Design the small gear on a toy drone's motor. The motor shaft is plain steel, 1.0 mm across, and stands 5 mm out of the motor's face, our datum; a boss round it is 0.5 mm high. The driven gear is acetal: 54 teeth, module 0.4, 20° pressure angle, profile shift −0.35, centred 12.6 mm from the motor shaft. Its teeth lie between 2.0 and 4.2 mm from the datum and float 0.2 mm either way. Torque is 1.75 mN m at 33,000 rpm and 2.2 mN m when the driven side jams, always in one direction, without lubricant. Four per craft make 400,000 a year, and noise matters indoors.

Centre distance and module fix the tooth count: 2 × 12.6 / 0.4 = 63, less 54, leaves 9. So few teeth would be thin at the root, so I give them a profile shift of +0.35. It balances the wheel's −0.35 and keeps the centres at 12.6 mm. The outside diameter is 4.56 mm.

I mould it in nylon, which runs quietly against acetal. Teeth and bore form in the same mould half, so they stay concentric.

The 0.95 mm bore is pressed on the 1.0 mm shaft. From bore to tooth root there is 0.9 mm of nylon to hold that grip.

The body is 3.8 mm long, from 1.2 to 5.0 mm off the motor's face. It clears the boss and overlaps the wheel by 0.8 mm at each side, more than the wheel floats. Peak tooth load is 2.2 / 1.8 = 1.2 N. At a tooth's tip that bends its 0.57 mm root to about 9 MPa.

CAD program (build123d, mm):

```python
"""Pinion. z = 0 is its end toward the motor, 1.2 mm off the motor's face; -z points away from the motor."""

import math
from build123d import *

MODULE = 0.4
PINION_TEETH = 9
SHIFT = 0.35
BACKLASH = 0.1
MOTOR_SHAFT = 1
PINION_FACE = 3.8


def involute_gear(teeth, shift, addendum):
    """The outline of a 20 degree spur gear, with one tooth on +x."""
    pitch_r, pressure = MODULE * teeth / 2, math.radians(20)
    base, root, tip = pitch_r * math.cos(pressure), pitch_r + MODULE * (shift - 1.35), pitch_r + MODULE * (shift + addendum)
    involute = lambda angle: math.tan(angle) - angle
    thickness = MODULE * (math.pi / 2 + 2 * shift * math.tan(pressure)) - BACKLASH / 2
    half = lambda r: thickness / 2 / pitch_r + involute(pressure) - involute(math.acos(min(base / r, 1)))
    at = lambda r, k, side: (r * math.cos(a := 2 * math.pi * k / teeth + side * half(r)), r * math.sin(a))
    start = max(base, root)
    with BuildSketch() as gear:
        with BuildLine():
            for k in range(teeth):
                for side in (-1, 1):
                    ThreePointArc(*[at(r, k, side) for r in (start, (start + tip) / 2, tip)])
                    if root < base:
                        Line(at(root, k, side), at(base, k, side))
                Line(at(tip, k, -1), at(tip, k, 1))
                Line(at(root, k, 1), at(root, k + 1, -1))
        make_face()
    return gear.sketch


with BuildPart() as pinion:
    extrude(involute_gear(PINION_TEETH, SHIFT, 0.85), -PINION_FACE)
    Hole(MOTOR_SHAFT / 2 - 0.025)

result = pinion.part
```
